- A cover for the service opening in the back of a sweeper's plastic steering cowl; it also carries the direction switch.
- Datum: the foot of the cowl's flat back, on its centre line; heights run up the back.
- The back is 122.5 mm wide to each side at the foot, and narrows by 0.056 mm per mm of height. Beyond its edges the cowl falls away by about 30°.
- Opening: 112 mm wide, from 45 to 272 mm high.
- M5 threads in the cowl: 70 mm to each side, at 55 and 260 mm.
- Switch: M40 thread, 185 mm up, on the centre line; clamped by a ring nut behind.
- The driver's knees knock against it, and rain runs down it.
- 200 a year.

The cover must shed water, stand up to knees and hold a switch that is twisted all day. I choose 2 mm S235, laser-cut, bent and powder coated. Steel gives the switch's ring nut a hard seat.

The middle lies flat on the cowl's back, from 34 to 285 mm, so it laps the opening by 11 to 13 mm at top and bottom. Along each side the sheet is bent back by 29°, on a line that follows the narrowing edge. These wings lie on the cowl's sloping flanks. They stiffen the sheet, keep its edges away from the driver's knees, and centre the hatch by themselves as it is offered up.

Four 5.5 mm holes match the threads, outside the opening. The switch's hole is 40.5 mm. Four screws then give access to everything behind, and the switch comes away with the hatch on its cable.

The model, in build123d:

```python
"""Hatch, modelled lying flat. From the foot of the cowl's back, on its centre line, x runs across, y up the back and z out toward the driver."""

from math import atan2, copysign, cos, tan
from build123d import *

SIDES = (-1, 1)
CLEAR = {3: 3.4, 4: 4.5, 5: 5.5, 6: 6.6, 8: 9, 10: 11}  # clearance holes, ISO 273
PANEL_PLAY = 0.5
CUT = Mode.SUBTRACT
X, Y, Z = Vector(1, 0, 0), Vector(0, 1, 0), Vector(0, 0, 1)


def grid(us, vs):
    return [(u, v) for u in us for v in vs]


def both(v, about=0):
    return about - v, about + v


def shifted(corners, by, closed=True):
    """Corners (u, v, radius) moved to the left of their line, each with the angle that the line turns there."""
    at, moved = [Vector(*c[:2]) for c in corners], []
    for k, p in enumerate(at):
        before = (p - at[k - 1] if closed or k else at[1] - p).normalized()
        after = (at[(k + 1) % len(at)] - p).normalized() if closed or k < len(at) - 1 else before
        turn = atan2(before.cross(after).Z, before.dot(after))
        q = p + Z.cross(before) * by - before * by * tan(turn / 2)
        r = corners[k][2] if len(corners[k]) > 2 else 0
        moved.append((q.X, q.Y, max(r - copysign(1, turn) * by, 0) if r else 0, turn))
    return moved


def outline(corners, grow=0):
    """A sketch through corners (u, v) or (u, v, radius), larger all round by grow."""
    if sum(c[3] for c in shifted(corners, 0)) < 0:
        corners = corners[::-1]
    corners = shifted(corners, -grow)
    at, bends, edges = [Vector(*c[:2]) for c in corners], [], []
    for k, (_, _, r, turn) in enumerate(corners):
        back, on = (at[k - 1] - at[k]).normalized(), (at[(k + 1) % len(at)] - at[k]).normalized()
        reach = r * tan(abs(turn) / 2)
        crown = at[k] + (back + on).normalized() * (r / cos(turn / 2) - r) if reach > 1e-6 else None
        bends.append((at[k] + back * reach, crown, at[k] + on * reach))
    for (start, crown, end), following in zip(bends, bends[1:] + bends[:1]):
        if crown is not None:
            edges.append(Edge.make_three_point_arc(start, crown, end))
        if (following[0] - end).length > 1e-6:
            edges.append(Edge.make_line(end, following[0]))
    return Face(Wire(edges))


def across(axis, at):
    """The sketch plane across an axis: x has (y, z), y has (x, z), z has (x, y); a plane is offset."""
    if isinstance(axis, Plane):
        return axis.offset(at), axis.z_dir
    return {"x": (Plane.YZ.offset(at), X), "y": (Plane.XZ.offset(-at), Y), "z": (Plane.XY.offset(at), Z)}[axis]


def push(axis, start, end, sketches, mode):
    plane, way = across(axis, min(start, end))
    extrude([plane * s for s in sketches], abs(end - start), dir=way, mode=mode)


def slab(axis, start, end, *outlines, mode=Mode.ADD):
    """Extrudes outlines along an axis."""
    push(axis, start, end, [outline(o) for o in outlines], mode)


def rod(axis, start, end, d, places=((0, 0),), mode=Mode.ADD):
    """Extrudes circles along an axis."""
    push(axis, start, end, [Pos(*p) * Face(Wire.make_circle(d / 2)) for p in places], mode)


def holes(axis, start, end, d, places=((0, 0),)):
    rod(axis, start, end, d, places, CUT)


def folded(axis, start, end, path, t, r=None):
    """Sheet of thickness t to the left of a path (to the right if t is negative), bent at the inner radius r."""
    corners = [(u, v, (path[k][2] if len(path[k]) > 2 else r or abs(t)) + abs(t) * (turn * t > 0) if turn else 0)
               for k, (u, v, _, turn) in enumerate(shifted([p[:2] for p in path], 0, False))]
    slab(axis, start, end, corners + [c[:3] for c in shifted(corners, t, False)][::-1])


HATCH_SCREWS, DIRECTION_SWITCH = grid(both(70), (55, 260)), (0, 185)

with BuildPart() as hatch:
    half = lambda v: 122.5 - 0.056 * v  # follows the edges of the cowl's back
    low, high = 36, 283
    for side in SIDES:
        edge = Plane((side * half(low), low, 0), x_dir=(1, side * 0.056, 0), z_dir=(-side * 0.056, 1, 0))
        folded(edge, 0, high - low, [(-side * 30, 0), (0, 0), (side * 17.4, 9.8)], -side * 2, 3)
    slab("z", 0, 2, [(s * (half(v) - 10), v) for s, v in ((-1, low - 2), (1, low - 2), (1, high + 2), (-1, high + 2))])
    holes("z", 0, 2, CLEAR[5], HATCH_SCREWS)
    holes("z", 0, 2, 40 + PANEL_PLAY, [DIRECTION_SWITCH])

result = hatch.part
```
